This is the fixed half of a wall lamp's shoulder joint; the half with the arm turns against it. Sizes run from the pivot axis and the seam plane. A steel spigot from the wall, M10x1 at its tip and plain behind, enters up to 24 mm from the axis, with a 2.5 mm keyway in its underside at 32 mm. A friction ring's cone, 32.4 mm across at the seam and tapering at 20° to the axis, enters 1.6 mm and keeps the lips 0.6 mm apart. An M6 bolt with flats 5 mm apart must not turn here; 20 mm disc springs press 730 N on the outside. The arm travels from 104° to 230°, counted upward from the spigot. The other half offers a stop track of 12.75 mm radius, 2.6 mm wide and 7.7 mm deep, solid for 25° each side of its arm; stops take 17 N·m. Three 1.7 mm cores cross the joint. 4,000 a year, dry room.

Cone seat, wire chamber, stops and a keyed hole in one piece suit a zinc die casting, with 2° of draft and 1° on the neck's core. Only the neck's bore and thread and the set-screw hole are machined.

The neck's axis stands 3.5 mm off the seam. On the seam, half its root would be cut away under the other half's rim. Here it stays closed round a 4.4 mm passage, which takes the cores' 3.7 mm bundle into a chamber round the hub.

Two tongues, each spanning 50°, stand 5.5 mm past the seam. They end at 79° and 255°, so the arm's solid 25° meets them at 104° and 230°. A stop load of 17 / 0.01275 = 1.3 kN shears 2.2 x 11 mm at about 55 MPa.

The pivot hole has flats 5.15 mm apart, and a 20.5 mm well seats the springs. In the neck, a 10.1 mm plain mouth supports the spigot ahead of the thread, and an M4 set screw enters the keyway. The cup is chromed.

The model, in FreeCAD:

```python
"""Wall cup."""

from math import degrees, radians, sin, tan
import FreeCAD as App
import Part
from FreeCAD import Vector

LAMP_THREAD, LAMP_PITCH = 10, 1  # M10x1 lamp thread
CUP_R, RIM_Z, RIM_ROUND, FACE_R, FACE_Z, FACE_ROUND = 18, 10.5, 1, 13.5, 12.5, 1
SEAM = 0.6  # between the lips of two cups
NECK_Z = 3.5  # each neck stands off the seam, toward its own cup, so that its root is a closed tube
NECK_L = 36
NECK_ROOT = 13.5
COLLAR_D = 19.5
COLLAR_AT = 32
COLLAR_ROUND = 2
NECK_END = 13.5
WAIST_AT, BLEND = 19.5, ((14, 3), (16.5, 0.7))  # a neck widens sideways into its cup: x, and how much a side
MOUTH_BORE, MOUTH_DEEP, NECK_TAP, NECK_DRILL, NECK_CORE = 10.1, 6, 13.5, 15, 8.4
SET_SCREW_D = 4
WIREWAY_D, WIREWAY_Z, CORE_DRAFT = 4.4, 5.2, 1  # a closed passage under the ring's seat
CHAMBER_R, FLOOR_Z, HUB_R, DRAFT, CAST_ROUND = 10.3, 7.7, 4.5, 2, 0.4  # the lead's chamber holds nothing but the hubs
RING_D = 32.4
RING_CONE = 20
RING_SEAT = 2
STOP_R, TONGUE_W, TONGUE_H, GROOVE_W = 12.75, 2.2, 5.5, 2.6  # the stops run in a groove outside the chamber's wall
BRIDGE, TONGUE_SPAN, TONGUE_FOOT = 25, 50, 6  # degrees: solid to each side of a neck, a tongue, and solid beyond its ends
SHOULDER_STOPS = (104, 230)  # the ends of the arm's travel, in degrees from this cup's neck
BOLT_D = 6
BOLT_FLATS = 5
BOLT_PLAY = 0.15
PIVOT_HOLE = 6.2
WELL_D = 20.5
WELL_DEEP = 3
TONGUE_REACH = BRIDGE + TONGUE_SPAN + TONGUE_FOOT
LIP, WELL_Z = SEAM / 2, FACE_Z - WELL_DEEP
LEAN = tan(radians(DRAFT))
ORIGIN, AXIS = Vector(0, 0, 0), Vector(0, 0, 1)


def turned(*points, start=0, angle=360):
    """A round piece from the (r, z) corners of its half section; a third number rounds that corner."""
    spots = [Vector(p[0], 0, p[1]) for p in points]
    corners = []
    for i, point in enumerate(points):
        spot = spots[i]
        if len(point) == 2:
            corners.append([spot])
            continue
        radius = point[2]
        back = (spots[i - 1] - spot).normalize()
        ahead = (spots[(i + 1) % len(spots)] - spot).normalize()
        half = back.getAngle(ahead) / 2
        reach = radius / tan(half)
        middle = spot + (back + ahead).normalize() * (radius / sin(half) - radius)
        corners.append([spot + back * reach, middle, spot + ahead * reach])

    edges = []
    for i, corner in enumerate(corners):
        if len(corner) == 3:
            edges.append(Part.Arc(*corner).toShape())
        edges.append(Part.LineSegment(corner[-1], corners[(i + 1) % len(corners)][0]).toShape())
    section = Part.Face(Part.Wire(edges))
    return section.revolve(ORIGIN, AXIS, angle).rotated(ORIGIN, AXIS, start)


def drilled_hole(d, depth):
    """A hole from z = 0 down, with the drill's point."""
    return turned((0, 0), (d / 2, 0), (d / 2, -depth), (0, -depth - d / 2 / tan(radians(59))))


def tapped(d, pitch, depth, drilled):
    """A tapped hole from z = 0 down, with its tap drill."""
    return drilled_hole(d - pitch, drilled).fuse(Part.makeCylinder(d / 2, depth, Vector(0, 0, -depth)))


def on_neck(piece, x, z=NECK_Z):
    """The piece with its z axis pointing outward along the neck of a cup."""
    return piece.rotated(ORIGIN, Vector(1, 1, 1), 120).translated(Vector(x, 0, z))


def drafted_core(d, length):
    """A round core that widens from z = 0 up."""
    return turned((0, 0), (d / 2, 0), (d / 2 + length * tan(radians(CORE_DRAFT)), length), (0, length))


def neck_core():
    """The drafted core of a neck: the pilot of its thread, and the wireway that leads on into the chamber."""
    floor = NECK_L - NECK_DRILL
    pilot = on_neck(drafted_core(NECK_CORE, NECK_DRILL), floor)
    wireway = on_neck(drafted_core(WIREWAY_D, floor - CHAMBER_R + 2), CHAMBER_R - 2, WIREWAY_Z)
    return pilot.fuse(wireway)


def arc_block(start, end, width, z):
    """A tongue or groove on the stop circle, drafted from the lip to z; at the seam its round ends reach those angles."""
    inset, lean = degrees(width / 2 / STOP_R), LIP * LEAN * (1 if z > 0 else -1)
    start, end, half = start + inset, end - inset, width / 2 - lean
    tip = half - abs(z - LIP) * LEAN
    out = Vector(STOP_R, 0, 0)

    arc = turned((STOP_R - half, LIP), (STOP_R + half, LIP), (STOP_R + tip, z, CAST_ROUND), (STOP_R - tip, z, CAST_ROUND),
                 start=start, angle=end - start)
    round_end = turned((0, LIP), (half, LIP), (tip, z, CAST_ROUND), (0, z), angle=180)
    return arc.multiFuse([
        round_end.translated(out).rotated(ORIGIN, AXIS, end),
        round_end.rotated(ORIGIN, AXIS, 180).translated(out).rotated(ORIGIN, AXIS, start),
    ])


def cup(root, grooves, stops):
    """Half a knuckle, widest at its neck's axis. It has a keyed hole, a well for the springs, and two tongues
    that meet the ends of the arm cup's groove; its own grooves only keep the walls even."""
    recess_r, seat = WELL_D / 2, WELL_Z
    cone, flare, over, land = tan(radians(RING_CONE)), (seat - LIP) * LEAN, CUP_R + SEAM, STOP_R + TONGUE_W / 2

    sections = [
        Part.Wire(Part.Ellipse(Vector(0, 0, x), root / 2 + wider, root / 2).toShape())
        for x, wider in (*BLEND, (WAIST_AT, 0))
    ]
    neck = Part.makeLoft(sections, True, False, False, 8).fuse(
        turned((0, WAIST_AT), (root / 2, WAIST_AT), (COLLAR_D / 2, COLLAR_AT, COLLAR_ROUND), (NECK_END / 2, NECK_L), (0, NECK_L))
    )
    neck = neck.rotated(ORIGIN, AXIS, 180)  # the seam edge runs through the set screw's hole

    # the neck overhangs the other cup's rim
    body = on_neck(neck, 0).cut(
        turned((0, LIP), (over, LIP, 1), (over + FACE_Z * LEAN, -FACE_Z), (0, -FACE_Z), start=180)
    )
    body = body.fuse(
        turned((0, LIP), (CUP_R - NECK_Z * LEAN, LIP), (CUP_R, NECK_Z), (CUP_R - (RIM_Z - NECK_Z) * LEAN, RIM_Z, RIM_ROUND),
               (FACE_R + 0.2, RIM_Z, 0.5), (FACE_R, FACE_Z, FACE_ROUND), (recess_r + 0.2, FACE_Z), (recess_r, seat, CAST_ROUND), (0, seat))
    )

    # the lead's chamber round the hub, and the ring's cone seat
    body = body.cut(
        turned((HUB_R, 0), (CHAMBER_R, 0), (CHAMBER_R - FLOOR_Z * LEAN, FLOOR_Z, 1.5), (HUB_R + FLOOR_Z * LEAN, FLOOR_Z, 1.5))
    ).cut(
        turned((land, 0), (RING_D / 2, 0), (RING_D / 2 - RING_SEAT * cone, RING_SEAT, CAST_ROUND),
               (land + RING_SEAT * LEAN, RING_SEAT, CAST_ROUND), start=180)
    )

    for start, end in grooves:
        body = body.cut(arc_block(start, end, GROOVE_W, FLOOR_Z))
    for start in (min(stops) - BRIDGE - TONGUE_SPAN, max(stops) + BRIDGE):
        body = body.fuse(arc_block(start, start + TONGUE_SPAN, TONGUE_W, -TONGUE_H))

    # the pivot hole is narrowest at the hub's face, so that the bolt is sheared there and not bent
    flat = (BOLT_FLATS + BOLT_PLAY) / 2
    outline = [(-flat, LIP), (flat, LIP), (flat + flare, seat), (-flat - flare, seat), (-flat, LIP)]
    flats = Part.Face(Part.makePolygon([Vector(-BOLT_D, y, z) for y, z in outline])).extrude(Vector(2 * BOLT_D, 0, 0))
    pivot = turned((0, LIP), (PIVOT_HOLE / 2, LIP), (PIVOT_HOLE / 2 + flare, seat), (0, seat), start=90)
    body = body.cut(pivot.common(flats))

    mouth = drilled_hole(MOUTH_BORE, MOUTH_DEEP).fuse(tapped(LAMP_THREAD, LAMP_PITCH, NECK_TAP, NECK_DRILL))
    set_screw = Part.makeCylinder(SET_SCREW_D / 2, COLLAR_D).rotated(ORIGIN, Vector(1, 0, 0), 90)
    set_screw = set_screw.translated(Vector(COLLAR_AT, 0, NECK_Z))
    return body.cut(neck_core()).cut(on_neck(mouth, NECK_L)).cut(set_screw).removeSplitter()


(upper, lower), free = SHOULDER_STOPS, BRIDGE - TONGUE_FOOT

result = cup(NECK_ROOT, [(upper - free, lower + free), (lower + TONGUE_REACH, 360 - BRIDGE)], SHOULDER_STOPS)
Part.show(result)
```
